A recovery hook that needs a 50 opening catches a submersible by this piece at the bow and can snatch with 6 kN, level or up to 30° upward. Measured from the middle of the hook's opening, it is held on an aluminium beam whose tip lies 41 behind, in a pocket 150.6 wide that ends 107.3 behind, with four M8 threads 84 behind at y ±18 and ±54; its top must be flush with the beam, 15 above the pocket's floor, because foam lies over it. It lives in sea water, is scraped by steel hooks, and two are made a year.

Hooks will scrape off any coating, so the bare metal must stand sea water. Titanium grade 2 does, and yields at 275 MPa. The eye is cut by laser from 15 plate, which fills the pocket flush, then drilled and painted white.

The opening is 58 and the ring round it 19 wide. Tangent sides spread from the ring to a root 150 wide, which fits the pocket with 0.3 a side.

The upward part of the snatch is 3 kN at the front of the opening, 113 ahead of the screws: 339 N m. Between the four countersinks 77 × 15 is left, so the plate sees 117 MPa.

The eye pries about its rear edge, 23 behind the screws. That puts 3,000 × 136 / 23 = 17.7 kN on four screws, or 4.4 kN each. Countersunk heads keep the top flat for the foam.

The part in CadQuery (millimetres):

```python
"""Tow eye."""

import math
import cadquery as cq

EYE_X, EYE_R, EYE_HOLE, EYE_WIDTH, EYE_ROOT, EYE_PLATE, EYE_BOLT_X = 3192, 48, 58, 150, 3085, 15, 3108
CLEARANCE = {3: 3.4, 4: 4.5, 5: 5.5, 6: 6.6, 8: 9, 10: 11, 12: 13}
COUNTERSINK = {4: 9.8, 6: 13.6, 8: 18.2}

EYE_BOLT_Y = (-54, -18, 18, 54)

root = EYE_ROOT - EYE_X
side = EYE_WIDTH / 2
corner = cq.Vector(root + 46, side - 12)
lean = math.atan2(corner.y, corner.x) - math.acos((EYE_R - 12) / corner.Length)
out = cq.Vector(math.cos(lean), math.sin(lean))
a, b = corner + out * 12, out * EYE_R

result = (
    cq.Workplane("XY")
    .moveTo(b.x, -b.y)
    .threePointArc((EYE_R, 0), (b.x, b.y))
    .lineTo(a.x, a.y)
    .tangentArcPoint((corner.x, side), relative=False)
    .lineTo(root + 12, side)
    .tangentArcPoint((root, side - 12), relative=False)
    .lineTo(root, 12 - side)
    .tangentArcPoint((root + 12, -side), relative=False)
    .lineTo(corner.x, -side)
    .tangentArcPoint((a.x, -a.y), relative=False)
    .close()
    .moveTo(0, 0)
    .circle(EYE_HOLE / 2)
    .extrude(EYE_PLATE)
    .faces(">Z")
    .workplane(origin=(EYE_BOLT_X - EYE_X, 0, EYE_PLATE))
    .pushPoints([(0, y) for y in EYE_BOLT_Y])
    .cskHole(CLEARANCE[8], COUNTERSINK[8], 90)
)
```
